- Main shell of the left leg of a driverless reach truck; the front wheels hang under its nose.
- Datum: x from the truck's centre line, z from the floor, y rearward from the steering axis, which is at x 680.
- Steering unit: pushes up under the leg's top with 21 kN. Its round seat, 222 mm, comes up through the top. Six flush M10 screws at (x from the axis, y): (±30, -128), (±100, 105), (±45, 150).
- The tyres, 254 mm high, sweep a radius of 146 mm about the axis.
- Rail channel along the inside: x 461 to 518, top at z 281.
- Floor plate: underside z 59.5, outer edge x 808.
- Nose plate at y -155, slanting back at 45° from x 712 to the outer wall; rear housing plate at y 1,395.
- Cable hatch on the outside at y 307, z 112: four M6 at ±44 × ±26.
- Bending: about 10 kN·m.
- Room: x up to 900, z 45 to 380, since wide pallets pass above.
- 100 a year.

One folded plate gives the lip, top, outer wall and bottom return with three bends, and leaves welds only where other parts join. It is laser cut from 9.5 mm S235 and bent to a 12 mm inside radius. The leg is 351 mm wide and its top lies at z 340, low enough for pallets to pass.

Top and floor work about 263 mm apart. 10 kN·m then puts 38 kN into a top of 3,345 mm², or 11 MPa, so the leg is stiff rather than highly stressed. The lip stands on the rail's top, and the 55 mm return carries the floor plate's edge.

The wall's inner face is 140 mm from the steering axis, less than the tyres' 146 mm sweep. The wall is therefore cut away below z 250 round the wheels. A 223 mm hole lets the seat come flush with the top, and the six screws are countersunk. As the wheels push the unit upward against the plate, these screws mainly locate it.

The model, in CadQuery:

```python
"""Left leg skin. x and z start at the truck's centre line and the floor; y = 0 lies 1,620 behind the steering axis."""

import math
import cadquery as cq

T10 = 9.53
CLEAR = {3: 3.4, 4: 4.5, 5: 5.5, 6: 6.6, 8: 9, 10: 11, 12: 13.5, 16: 17.5, 20: 22}  # clearance hole for each screw
HALF_TRACK = 680
GROUND = 50
FRONT_AXLE_Y = -1620
NOSE_Y = -1785
WALL_Y = -225
LEG_IN, LEG_OUT, LEG_TOP, LEG_BEND = 479, 830, 340, 12
LEG_FRONT = NOSE_Y + T10
NOSE_CUT = 114
NOSE_LOW = 250
ARCH = ((-1528, NOSE_LOW), (-1486, 75), (-1462, GROUND))
RETURN_X = 775
RAIL_H = 146.05
RAIL_Z = 208
RAIL_TOP = RAIL_Z + RAIL_H / 2
CARRIER_HOLES = [(HALF_TRACK + s * a, FRONT_AXLE_Y + b) for s in (1, -1) for a, b in ((30, -128), (100, 105), (45, 150))]  # flush screws, painted with the leg
HATCH_Y, HATCH_Z, HATCH_HOLES = -1313, 112, [(a, b) for a in (-44, 44) for b in (-26, 26)]
NOSE_SEAT_D = 222


def about(centre, points):
    return [(centre[0] + a, centre[1] + b) for a, b in points]


def make_left_leg_skin():
    """Lip, top, outer wall and bottom return in one folded plate."""
    corner_x, chamfer_y = LEG_OUT - NOSE_CUT, lambda x: NOSE_Y + T10 * math.sqrt(2) + x - (LEG_OUT - NOSE_CUT)
    bend_x, wall_y = LEG_OUT - LEG_BEND - T10, NOSE_Y + NOSE_CUT + T10 / math.sqrt(2)
    (high_y, high_z), (low_y, low_z), (foot_y, foot_z) = ARCH
    length = WALL_Y - LEG_FRONT

    # a rounded tube, opened between the lip and the bottom return
    tube = (
        cq.Workplane("XZ", origin=((LEG_IN + LEG_OUT) / 2, WALL_Y, (GROUND + LEG_TOP) / 2))
        .rect(LEG_OUT - LEG_IN, LEG_TOP - GROUND)
        .extrude(length)
        .edges("|Y")
        .fillet(LEG_BEND + T10)
        .faces("|Y")
        .shell(-T10)
    )
    opening = (
        cq.Workplane("XY")
        .box(RETURN_X - LEG_IN, length, RAIL_TOP - GROUND, centered=False)
        .translate((LEG_IN, LEG_FRONT, GROUND))
    )

    # wheel arch, seen from the side
    arch = (
        cq.Workplane("YZ", origin=(LEG_IN, 0, 0))
        .polyline([(LEG_FRONT, foot_z), (foot_y, foot_z), (foot_y, low_z), (low_y, low_z), (high_y, high_z), (LEG_FRONT, high_z)])
        .close()
        .extrude(LEG_OUT - LEG_IN)
    )

    # chamfered nose corner, seen from above
    nose = (
        cq.Workplane("XY")
        .polyline([(LEG_OUT, wall_y), (bend_x, wall_y), (bend_x, chamfer_y(bend_x)), (corner_x, chamfer_y(corner_x)),
                   (corner_x - 9, LEG_FRONT), (LEG_OUT, LEG_FRONT)])
        .close()
        .extrude(LEG_TOP)
    )

    top = cq.Workplane("XY", origin=(0, 0, LEG_TOP))
    wall = cq.Workplane("YZ", origin=(LEG_OUT, 0, 0))
    return (
        tube.cut(opening).cut(arch).cut(nose)
        .copyWorkplane(top)
        .pushPoints([(HALF_TRACK, FRONT_AXLE_Y)]).hole(NOSE_SEAT_D + 1, 12)
        .pushPoints(CARRIER_HOLES).cskHole(CLEAR[10], 2 * 1.12 * 10, 90, T10)
        .pushPoints([(533, -1436)]).hole(8, 12)
        .copyWorkplane(wall)
        .pushPoints([(HATCH_Y, HATCH_Z + 12)]).hole(30, 12)
        .pushPoints(about((HATCH_Y, HATCH_Z), HATCH_HOLES)).hole(6, 12)
        .pushPoints([(-1429, 112)]).hole(20, 12)
    )


result = make_left_leg_skin()
```
